- Fixed lowest plate of a small XY stage. It carries the Y guide rails and holds the Y ball nut still.
- Datum: midpoint between the rails, at the plate's underside; y runs along the rails.
- Below: two risers, with M5 screws coming up at x ±48, y ±35, and 5 mm pins at x ±48, y 0, standing 7 mm proud.
- Rails: 100 mm long, backs at x ±24, seats at height 12. Their M3 screws are at x ±27.5, y ±12.5 and ±37.5.
- A moving plate passes over everything from the rails out to x ±67, its underside at height 12.
- Nut block: foot at height 5, y -7 to 6, with M2.5 threads at x -99 and -83, y -3.75. The screw axis is at x -91, height 12.
- Nut thrust along y: 110 N running, 170 N peak.
- Indoors, with oil mist. One a year.

The rails need one flat, stiff seat, and the nut sits far out to the left. One piece milled from 6061-T6 does both, with no joint between them.

The plate is 124 x 104 x 11 mm. The rail lands stand 1 mm higher, so the moving plate clears the rest by 1 mm. A shoulder 4 mm high locates the rails' backs at x ±24.

A tongue 13 mm wide and 5 mm thick reaches out under the nut block. The peak thrust acts 29 mm from its root: 170 x 29 / (5 x 13² / 6) = 35 MPa, before counting the 6.5 mm root fillets. It also acts 9.5 mm above the tongue's mid-plane and twists it: 170 x 9.5 / (0.26 x 13 x 5²) = 19 MPa of shear. Together that is at most √(35² + 3 x 19²) = 48 MPa, against a yield of about 240 MPa. 

The M5 holes are threaded, so the stage bolts down from below. The pin holes are 5.02 mm, a sliding fit. A 36 x 70 mm window opens the middle.

The model, in CadQuery:

```python
"""Bottom plate. The midpoint between the rails, at the underside, is at (0, 13, 0) here: take 13 from y to get the brief's y."""

import cadquery as cq

SIDES = (-1, 1)
PITCH = {2: 0.4, 2.5: 0.45, 3: 0.5, 4: 0.7, 5: 0.8, 6: 1.0, 8: 1.25}
CLEAR = {2: 2.4, 2.5: 2.9, 3: 3.4, 4: 4.5, 5: 5.5, 6: 6.6, 8: 9}
POINT = 0.3  # height of a 118 degree drill point over its diameter
BASE_T = 15
SHEET_T = 4
DECK = BASE_T + SHEET_T
RISER_X = 48
RISER_H = 13
RISER_PITCH = 70
STAGE_DOWEL = (5, 32)
WAY_H = 8
WAY_HOLE = 3.5
WAY_PITCH = 25
WAY_IN = 24  # shoulder of the inner rails
WAY_GAP = 1
SHOULDER_H = 4
Y_WAY_L = 100
Y_WAY_MID = 13
APERTURE, APERTURE_R = (36, 70), 6.5
BOTTOM_Z, BOTTOM_T, BOTTOM_HALF, BOTTOM_L = DECK + RISER_H, 11, 62, 104
HOLDER_L = 13
HOLDER_FOOT = 7
TONGUE_TIP = 10.5
FOOT_SCREW_X, FOOT_SCREW_PITCH = 9.75, 16
Y_MOTOR_AT = (-91, -73, 44)
HOLDER_AT = -92  # from the motor's face to the nut block's far face, at mid travel; minus is toward +y
PRESS = 0.02


def span(half, middle=0):
    return middle - half, middle + half


def grid(pitch_x, pitch_y, middle=(0, 0)):
    return [(middle[0] + s * pitch_x / 2, middle[1] + t * pitch_y / 2) for s in SIDES for t in SIDES]


def row(length, pitch, middle=0):
    """Places of the holes along a rail."""
    count = round(length / pitch)
    return [middle + (k - (count - 1) / 2) * pitch for k in range(count)]


def slab(x, y, height):
    """A block x by y, centred between the rails, standing on the underside."""
    return cq.Workplane("XY", origin=(0, Y_WAY_MID, 0)).box(x, y, height, centered=(True, True, False))


def tapped(m, depth):
    """The cutter of a tapped hole, with its mouth at the origin."""
    core, drilled = m - PITCH[m], depth + 3 * PITCH[m]
    profile = [(0, 0), (m / 2, 0), (m / 2, -depth), (core / 2, -depth), (core / 2, -drilled), (0, -drilled - POINT * core)]
    return cq.Workplane("XZ").polyline(profile).close().revolve(360, (0, 0, 0), (0, 1, 0))


STAGE_BOLTS = grid(2 * RISER_X, RISER_PITCH, (0, Y_WAY_MID))
STAGE_DOWELS = [(s * RISER_X, Y_WAY_MID) for s in SIDES]
Y_INNER_HOLES = [(s * (WAY_IN + WAY_HOLE), y) for s in SIDES for y in row(Y_WAY_L, WAY_PITCH, Y_WAY_MID)]
LAND_HALF = WAY_IN + WAY_H
Y_TONGUE = span(HOLDER_L / 2, Y_MOTOR_AT[1] - HOLDER_AT - HOLDER_L / 2)
Y_NUT_HOLES = [(Y_MOTOR_AT[0] + s * FOOT_SCREW_PITCH / 2, Y_TONGUE[1] - FOOT_SCREW_X) for s in SIDES]

land, tongue_t = BOTTOM_T + WAY_GAP, Y_MOTOR_AT[2] - HOLDER_FOOT - BOTTOM_Z
y, tongue, tip = span(BOTTOM_L / 2, Y_WAY_MID), Y_TONGUE, Y_MOTOR_AT[0] - TONGUE_TIP

# plate outline with the tongue, rounded where the tongue meets the plate
part = (
    cq.Workplane("XY")
    .polyline([(-BOTTOM_HALF, y[0]), (BOTTOM_HALF, y[0]), (BOTTOM_HALF, y[1]), (-BOTTOM_HALF, y[1]),
               (-BOTTOM_HALF, tongue[1]), (tip, tongue[1]), (tip, tongue[0]), (-BOTTOM_HALF, tongue[0])])
    .close()
    .extrude(tongue_t)
    .edges("|Z")
    .edges(cq.selectors.BoxSelector((-BOTTOM_HALF - 1, tongue[0] - 1, 0), (-BOTTOM_HALF + 1, tongue[1] + 1, tongue_t)))
    .fillet(APERTURE_R)
)

# plate, land and shoulders of the rails, aperture
part = (
    part.union(slab(2 * BOTTOM_HALF, BOTTOM_L, BOTTOM_T))
    .union(slab(2 * LAND_HALF, BOTTOM_L, land))
    .union(slab(2 * WAY_IN, Y_WAY_L, land + SHOULDER_H))
    .cut(slab(*APERTURE, land + SHOULDER_H).edges("|Z").fillet(APERTURE_R))
)

# rail screws
drill = tapped(3, 6.5).val()
part = part.cut(
    cq.Workplane("XY", origin=(0, 0, land)).pushPoints(Y_INNER_HOLES).eachpoint(lambda loc: drill.moved(loc))
)

# stage bolts, stage dowels and nut block screws
result = (
    part.pushPoints(STAGE_BOLTS).circle(5 / 2).cutBlind(BOTTOM_T)
    .pushPoints(STAGE_DOWELS).circle((STAGE_DOWEL[0] + PRESS) / 2).cutBlind(BOTTOM_T)
    .pushPoints(Y_NUT_HOLES).circle(CLEAR[2.5] / 2).cutBlind(tongue_t)
)
```
